Three cranks swing this plate, and a shaker's tray on it, round a 2.5 mm circle at 1000 rpm; it must be light and must roof the cranks against drips. In mm from the table's centre, heights above the bench, 22 x 7 bearings stand on z 97 at (0, 54) and (±58, −54), each kept from below by a 22 mm bore circlip and topped by a 10 mm washer and screw; the first locates the plate, and the others need 0.2 play each way inside 22 x 2 O-rings at mid-width. A frame, 170 x 162 outside, rests on top at z 109 with M4 screws at (±80, ±75); a fixed deck lies at z 101, with collars 43 wide and 39 inside up to z 104, centred on each bearing's circle; and 4 mm locking pins pass at (0, 35.75) and (±58, −72.25). Pins may load it with 340 N; 3,000 a year.

Every gram here must be balanced, so I want thin aluminium with ribs. At 3,000 a year a die casting in A380 gives that, with only the bores and holes cut afterwards.

The plate is 200 x 166 x 6 mm. Pockets 3 mm deep halve its thickness and leave 3 mm ribs. The ribs pass between the collars, which rise 1 mm into the pockets, so drips off the plate's edge land outside them. The underside clears the deck by 2 mm.

Three 30 mm hubs reach down round the bearings. The locating bore is 21.985 mm, a press fit. The other two are 22.4 mm, for the 0.2 mm of play. Their O-ring grooves are 25.2 mm across, which leaves 1.6 mm for a 2 mm cord, a 20% squeeze.

Above each bearing the bore narrows to about 18 mm. That shoulder rests the table on the outer ring and still clears the washer. Solid pads under the M4 screws keep the full 6 mm for thread.

CAD program (FreeCAD, mm):

```python
"""Link plate. x and y run from the table's centre; z = 0 is the plate's underside, 103 mm above the bench."""

import math

import FreeCAD as App
import Part
from FreeCAD import Vector


def sin(degrees):
    return math.sin(math.radians(degrees))


def both_sides(*points):
    return [(side * x, y) for x, y in points for side in (-1, 1)]


THROW = 1.25
SHAFTS = [(0, 54), *both_sides((58, -54))]  # the driven one first
AXES = [(x, y - THROW) for x, y in SHAFTS]
CRANK = (8, 22, 7, 12.5)
BORE_CLIP = (23, 1, 2.5)
LOWER_CLIP = (9.6, 1, 1.8)
CLIP_PLAY = 0.1
CRANK_Z = 97
GROOVE_W = LOWER_CLIP[1] + CLIP_PLAY
PRESS = 0.015
CRANK_SEATS = [CRANK[1] - PRESS, *[CRANK[1] + 0.4] * 2]  # the followers' crank bearings float in hard O-rings, which take up errors of centres and throw
O_GROOVE = (25.2, 2.7)
LOCK_R, LOCK_D = 17, 4.1  # a 4 mm pin through link plate and weight holds a shaft while its crank screw is turned
LINK, LINK_Z, LINK_T, LINK_HUB_D, LINK_HUB_Z, CRANK_EYE = (200, 166), 103, 6, 30, 94, 18
LINK_RIB, LINK_RIM, LINK_RIBS = 3, 4, (29, 27)  # two ribs each way pass between the deck's collars
TRAY_SCREWS = both_sides((80, -75), (80, 75))


def post(d, height, draft, base):
    """A drafted boss or core pin, d across at its free end on base; its root lies at height."""
    ends = (d / 2, d / 2 + abs(height) * sin(draft))
    return Part.makeCone(*ends, abs(height), base, Vector(0, 0, math.copysign(1, height)))


def rectangle(x0, x1, y0, y1):
    return [(x0, y0), (x1, y0), (x1, y1), (x0, y1)]


def outline(points, radius, z=0, inset=0):
    """A counterclockwise outline of square corners, rounded and then moved inwards by inset."""
    points = [Vector(x, y, z) for x, y in points]
    arcs = []
    for i, corner in enumerate(points):
        u = (corner - points[i - 1]).normalize()
        v = (points[(i + 1) % len(points)] - corner).normalize()
        centre = corner + (v - u) * radius
        r = radius - u.cross(v).z * inset
        arcs.append((centre - v * r, centre + (u - v) * (r / math.sqrt(2)), centre + u * r))
    edges = []
    for i, (start, middle, end) in enumerate(arcs):
        edges.append(Part.Arc(start, middle, end).toShape())
        edges.append(Part.LineSegment(end, arcs[(i + 1) % len(arcs)][0]).toShape())
    return Part.Wire(edges)


def tapered(points, radius, height, taper):
    """A block on z = 0 that narrows upwards."""
    inset = height * math.tan(math.radians(taper))
    return Part.makeLoft([outline(points, radius), outline(points, radius, height, inset)], True, True)


def top_edges(shape, z):
    return [e for e in shape.Edges if abs(e.CenterOfMass.z - z) < 0.01]


def link_form():
    x, y = LINK[0] / 2, LINK[1] / 2
    form = tapered(rectangle(-x, x, -y, y), 3, LINK_T, 2)
    return form.makeChamfer(1.5, top_edges(form, LINK_T))


def link_cells():
    """The hollows between the ribs, with room left for the tray screws."""
    rim_x, rim_y = LINK[0] / 2 - LINK_RIM, LINK[1] / 2 - LINK_RIM
    in_x, in_y = [rib - LINK_RIB / 2 for rib in LINK_RIBS]
    out_x, out_y = [rib + LINK_RIB / 2 for rib in LINK_RIBS]
    x, y = TRAY_SCREWS[-1]
    corner = [
        (out_x, out_y), (rim_x, out_y), (rim_x, rim_y),
        (x + 4.5, rim_y), (x + 4.5, y - 4.5), (x - 4.5, y - 4.5), (x - 4.5, rim_y),
        (out_x, rim_y),
    ]
    outlines = [[(i * x, j * y) for x, y in corner][::i * j] for i in (-1, 1) for j in (-1, 1)]
    outlines += [rectangle(-in_x, in_x, *ys) for ys in ((-rim_y, -out_y), (-in_y, in_y), (out_y, rim_y))]
    outlines += [rectangle(*xs, -in_y, in_y) for xs in ((-rim_x, -out_x), (out_x, rim_x))]
    cells = [tapered(points, 2, LINK_T / 2, 5) for points in outlines]
    return [cell.makeFillet(1, top_edges(cell, LINK_T / 2)) for cell in cells]


def link_casting():
    """A ribbed plate with three hubs, parted at its underside."""
    casting = link_form().cut(link_cells())
    hub_z = LINK_HUB_Z - LINK_Z
    hubs = [post(LINK_HUB_D, LINK_T - 1 - hub_z, 2, Vector(x, y, hub_z)) for x, y in SHAFTS]
    casting = casting.fuse(hubs).removeSplitter()
    roots = [e for e in casting.Edges if isinstance(e.Curve, Part.Circle) and e.Curve.Radius > LINK_HUB_D / 2 + 0.1]
    casting = casting.makeFillet(0.6, roots)
    pins = []
    for x, y in SHAFTS:
        pins.append(post(CRANK_EYE, -LINK_T, 3, Vector(x, y, LINK_T)))
        pins.append(post(CRANK[1] - 1.6, -10, 2, Vector(x, y, CRANK_Z + CRANK[2] - LINK_Z - 0.5)))
    for pin in pins:
        casting = casting.cut(pin)
    return casting


cuts = []
for (x, y), seat in zip(SHAFTS, CRANK_SEATS):
    base = Vector(x, y, LINK_HUB_Z - LINK_Z)
    cuts.append(Part.makeCylinder(seat / 2, CRANK_Z + CRANK[2] - LINK_HUB_Z, base))
    cuts.append(Part.makeCone(CRANK[1] / 2 + 0.5, CRANK[1] / 2 - 0.5, 1, base))
    cuts.append(Part.makeCylinder(BORE_CLIP[0] / 2, GROOVE_W, Vector(x, y, CRANK_Z - LINK_Z - GROOVE_W)))
for x, y in SHAFTS[1:]:
    z = CRANK_Z + CRANK[2] / 2 - LINK_Z - O_GROOVE[1] / 2
    cuts.append(Part.makeCylinder(O_GROOVE[0] / 2, O_GROOVE[1], Vector(x, y, z)))
for x, y in AXES:
    cuts.append(Part.makeCylinder(LOCK_D / 2, LINK_T + 2, Vector(x, y - LOCK_R, -1)))
for x, y in TRAY_SCREWS:
    cuts.append(Part.makeCylinder(2, LINK_T + 2, Vector(x, y, -1)))

plate = link_casting()
for tool in cuts:
    plate = plate.cut(tool)

result = plate.removeSplitter()
Part.show(result)
```
